This part closes the top of a small walking robot's chest and carries the neck servo. Five are needed a year, for indoor use. Datum: chest centre, x left, y back, in mm.

- The chest is 148 x 53 outside. Its side walls have M2.5 threads in their top edges at (±71.5, -24) and (±71.5, 23.5).
- The servo hangs below, with its axis at (0, -26). Its flange meets the part's underside and has M2.5 threads at (±15, -30.2) and (±15, 4.4).
- The servo's raised case, 25 wide from y -38.3 to 7.3, stands 3 above the flange. A bracket turns 6 above the flange.
- Two fall guards end under the part. Their legs are 6 wide, reach back to y -16, and have M2.5 threads at (±64.5, -24) and (±64.5, -19).
- Loads: 3.7 N m from the servo at stall; 55 N backward from each guard.
- It should be light.

The neck axis lies almost on the chest's front edge, so the servo's front screws fall outside the 148 x 53 mm outline. I let two prongs run forward to y -34 to reach them. Between the prongs a slot, 25.4 mm wide and open to the front, clears the raised case by 0.2 mm on each side.

Milled 6061 plate of 3 mm suits a flat part with this outline. A screw head of 1.4 mm on top still leaves about 1.6 mm under the turning bracket. The four servo screws lie 22.9 mm from their common middle, so at stall each takes 3700 / 22.9 / 4 = 40 N, which is little. The metal between slot and screw hole is only 0.95 mm, the narrowest place on the part.

A large window on each side saves mass. Its front outer corner is stepped back to y -11, so that the guards' legs have full metal over them. The windows' inside corners have a radius of 2.5 mm for the cutter.

The model, in CadQuery:

```python
"""Top plate."""

import cadquery as cq

PLATE, THICK_PLATE = 3, 5
M25 = 2.5
CLEAR = {M25: 2.7}
ROOM = 0.2  # round a servo's case
CORNER = 2.5  # inside corners of milled windows
SMALL = dict(nose=12.3, body=25, body_tail=33.3, row=15, holes=(4.2, -13.1, -30.4), end_hole=(8.5, -35.8))
CASE_CORNER = 2
NECK_Y = -26
CAGE_X = 74
CAGE_Y = 26.5
SIDE_X = CAGE_X - THICK_PLATE
POST_X = CAGE_X - THICK_PLATE / 2
POST = 5
REAR_POST = 6
POST_SCREWS = (-CAGE_Y + POST / 2, CAGE_Y - REAR_POST / 2)
TOP_WINDOW = [(21, -21.5), (59, -21.5), (59, -11), (68, -11), (68, 18), (21, 18)]
GUARD_X = 64.5
GUARD_SCREWS = (-24, -19)


def rows(servo, *which):
    """Flange holes of a servo: pairs 0 to 2 along its sides, pair 3 at its far end."""
    pairs = [(servo["row"], y) for y in servo["holes"]] + [servo["end_hole"]]
    return [(side * pairs[k][0], pairs[k][1]) for k in which for side in (-1, 1)]


def span(plane, x, y, radius):
    """A rounded rectangle from x[0] to x[1] and from y[0] to y[1], as thick as the plate."""
    return (
        cq.Workplane(plane)
        .center(sum(x) / 2, sum(y) / 2)
        .rect(x[1] - x[0], y[1] - y[0])
        .extrude(PLATE)
        .edges("|Z")
        .fillet(radius)
    )


def cover_window(servo, plane):
    """Room for the raised cover of a servo."""
    half = servo["body"] / 2 + ROOM
    return span(plane, (-half, half), (-servo["body_tail"] - ROOM, servo["nose"] + ROOM), CASE_CORNER + ROOM)


GUARD_HOLES = [(side * GUARD_X, y) for side in (-1, 1) for y in GUARD_SCREWS]
POST_HOLES = [(side * POST_X, y) for side in (-1, 1) for y in POST_SCREWS]

neck = cq.Plane(origin=(0, NECK_Y, 0), xDir=(-1, 0, 0), normal=(0, 0, 1))
window = cq.Workplane("XY").polyline(TOP_WINDOW).close().extrude(PLATE).edges("|Z").fillet(CORNER)

top = (
    cq.Workplane("XY")
    .box(2 * CAGE_X, 2 * CAGE_Y, PLATE, centered=(True, True, False))
    .union(span(cq.Plane.XY(), (-19, 19), (NECK_Y - 8, 0), CORNER))
    .edges("|Z")
    .filter(lambda e: abs(e.Center().y + CAGE_Y) < 1e-3 and abs(e.Center().x) < SIDE_X)
    .fillet(CORNER)
    .cut(cover_window(SMALL, neck))
    .cut(window)
    .cut(window.mirror("YZ"))
)

top = (
    top.copyWorkplane(cq.Workplane(neck).workplane(offset=PLATE))
    .pushPoints(rows(SMALL, 0, 2))
    .hole(CLEAR[M25])
    .copyWorkplane(cq.Workplane("XY", origin=(0, 0, PLATE)))
    .pushPoints(POST_HOLES + GUARD_HOLES)
    .hole(CLEAR[M25])
)

result = top
```
